Cables run through the middle of a robot joint, inside a motor shaft that spins at up to 5,500 rpm. A lining must keep them off it. Datum: the face of the slow output, counting inward.

- Output: bore of 25.05 mm, 22.7 mm deep. The lining is fixed here and turns with it.
- Spinning bore: 27 mm, from there to 141.5 mm.
- The lining must cover the whole spinning bore and may end at most 5 mm beyond it. It must never touch.
- Inside runs a greased bundle 11.3 mm across, which twists and may press sideways with 20 N. A push-in rubber grommet for a 22 mm hole goes in each end.
- 2,400 a year, two per arm.

The lining is held at one end only and reaches 120 mm into a bore that leaves it 1 mm all round, so it has to be straight and stiff. A stainless tube of 25 × 1.5 mm is both. Its second moment is 7,700 mm⁴, and 20 N at the far end bends it by 20 × 120³ / (3 × 193,000 × 7,700) = 0.008 mm.

The bond matters more. With 0.05 mm of play over 22.7 mm the tube can tilt by about 0.3 mm at its tip, which still leaves 0.7 mm. A tube of 24.95 mm, the least allowed, has 0.1 mm of play and can tilt by 0.6 mm, which leaves 0.4 mm.

The 1.5 mm wall gives the 22 mm bore that the grommets need. The length is 142.5 mm: flush with the output and 1 mm past the spinning shaft, so no cable can reach its edge.

It is precision tube, drawn to order at 25 mm +0/−0.05 outside and sawn to length. Ordinary stock varies by about 0.1 mm either way: the thickest would not enter the 25.05 mm bore, and the thinnest could tilt by nearly 0.9 mm. Tumbling takes the burrs off the ends, which would otherwise cut the cables. Stainless needs no coating that could wear into the grease.

The part in build123d (millimetres):

```python
"""Large guide tube."""

from collections import namedtuple
from functools import cache
from build123d import *

Reducer = namedtuple("Reducer", "flange_d flange_t pcd screw body_d depth out_z out_d out_pcd out_count out_screw out_clock way_d")
Motor = namedtuple("Motor", "reducer d stack coil gap_d bore cup_d cup_pcd cup_screw brake_d")
LARGE = Reducer(147, 11, 132, 5, 115, 32.5, 25, 97, 72, 12, 5, 15, 54)
LARGE_MOTOR = Motor(LARGE, 85, 30, 5.5, 63, 51, 94, 105, 4, 86)
CUP_FLOOR = 9
CUP_SPIGOT = 2
BRAKE_L = 18
ENCODER_L = 9
TUBE_D = 25
TUBE_WALL = 1.5


def rounded(corners):
    """A polygon through (x, y) or (x, y, corner radius)."""
    points = [Vector(c[0], c[1]) for c in corners]
    with BuildSketch() as sketch:
        turning = sum(a.cross(b).Z for a, b in zip(points, points[1:] + points[:1]))
        Polygon(*(points if turning > 0 else points[::-1]), align=None)
        for point, corner in zip(points, corners):
            if len(corner) > 2 and corner[2]:
                fillet(sketch.vertices().sort_by_distance(point)[0], corner[2])
    return sketch.sketch


def spin(profile, at=Plane.XY, mode=Mode.ADD):
    """Revolves corners (radius, height) about a plane's normal."""
    revolve(at * (Plane.XZ * rounded(profile)), Axis(at.origin, at.z_dir), mode=mode)


def rod(d, low, high, at=Plane.XY, bore=0, mode=Mode.ADD):
    spin([(bore / 2, low), (d / 2, low), (d / 2, high), (bore / 2, high)], at, mode)


def stack_z(motor):
    """Back and front of the laminations."""
    ahead = -motor.reducer.depth - CUP_SPIGOT - 2 - motor.coil
    return ahead - motor.stack, ahead


def cup_end(motor):
    return stack_z(motor)[0] - motor.coil - 3 - CUP_FLOOR


def brake_end(motor):
    return cup_end(motor) - BRAKE_L


def shaft_end(motor):
    return brake_end(motor) - ENCODER_L


def tube_length(motor):
    return motor.reducer.out_z - shaft_end(motor) + 1


@cache
def make_guide_tube(d, wall, length):
    with BuildPart() as tube:
        rod(d, -length, 0, bore=d - 2 * wall)
    return tube.part


result = make_guide_tube(TUBE_D, TUBE_WALL, tube_length(LARGE_MOTOR))
```
